- Lower half of a screwed joint in a two-piece garden stake; the buyer closes it by hand.
- Datum: the joint's face, z = 0, depths counted downward on the stake's axis.
- Below: a stainless 304 tube, 8 mm outside, 7 mm bore, whose end lies at 4.5 mm depth.
- Above: a stud with an 8 mm collar that butts on the face. Going down, the stud is plain, 5.45 mm in diameter, to 7 mm, with a 0.4 mm radius at its root. A 3.9 mm neck follows to 8.6 mm, then an M5 × 0.8 thread to 15 mm.
- Gusts bend the joint with 1,310 N mm from any side. Pushing the stake in presses 150 N on the face.
- Outdoors, in rain.
- Yearly need: 3,000.

The part is turned from 304 bar, so it welds to the tube without a change of metal. An 8 mm collar, 4.5 mm long, continues the tube's outside up to the joint. Behind it a 6.9 mm spigot slips into the 7 mm bore and runs to 15 mm depth, to hold the whole thread.

The bending has to pass through the stud's plain length, not its thread. I bore 5.5 mm for it, 0.05 mm over its diameter, and go 7.5 mm deep, so the collars meet before the stud's shoulder bottoms. The mouth has a 0.4 mm chamfer that clears the stud's root radius.

The M5 thread runs from 7.5 mm through to the end. The weld sits at the tube's end, at 4.5 mm, which leaves 3 mm between the seam and the first thread. The plain bore runs right under the seam, behind only 0.7 mm of spigot wall, and has just 0.05 mm of play to lose. So the seam is laser welded, to keep the heat off the bore, and a 5.45 mm plug must still enter afterwards.

The part in CadQuery (millimetres):

```python
"""Socket, drawn upside down: z = 0 is the joint's face and +z runs down the stake."""

import cadquery as cq

WELD_GAP = 0.1
TUBE_D = 8
TUBE_WALL = 0.5
TUBE_BORE = TUBE_D - 2 * TUBE_WALL
COLLAR_L, CHAMFER = 4.5, 0.3
SPIGOT_D = TUBE_BORE - WELD_GAP
STUD_D = 5
STUD_L = 15
PILOT_BORE, PILOT_L, PILOT_R = 5.5, 7, 0.4  # a plain pilot ahead of the thread takes the stake's bending
COUNTERBORE_L = PILOT_L + 0.5


def coupling_half(length):
    """A collar on z = 0 with the spigot that enters its tube."""
    return (
        cq.Workplane("XY")
        .circle(TUBE_D / 2)
        .extrude(COLLAR_L)
        .faces(">Z")
        .workplane()
        .circle(SPIGOT_D / 2)
        .extrude(length - COLLAR_L)
        .faces("<Z or >Z")
        .edges()
        .chamfer(CHAMFER)
    )


result = (
    coupling_half(STUD_L)
    .faces("<Z")
    .workplane()
    .cboreHole(STUD_D, PILOT_BORE, COUNTERBORE_L)
    .faces("<Z")
    .edges(cq.selectors.RadiusNthSelector(0))
    .chamfer(PILOT_R)
)
```
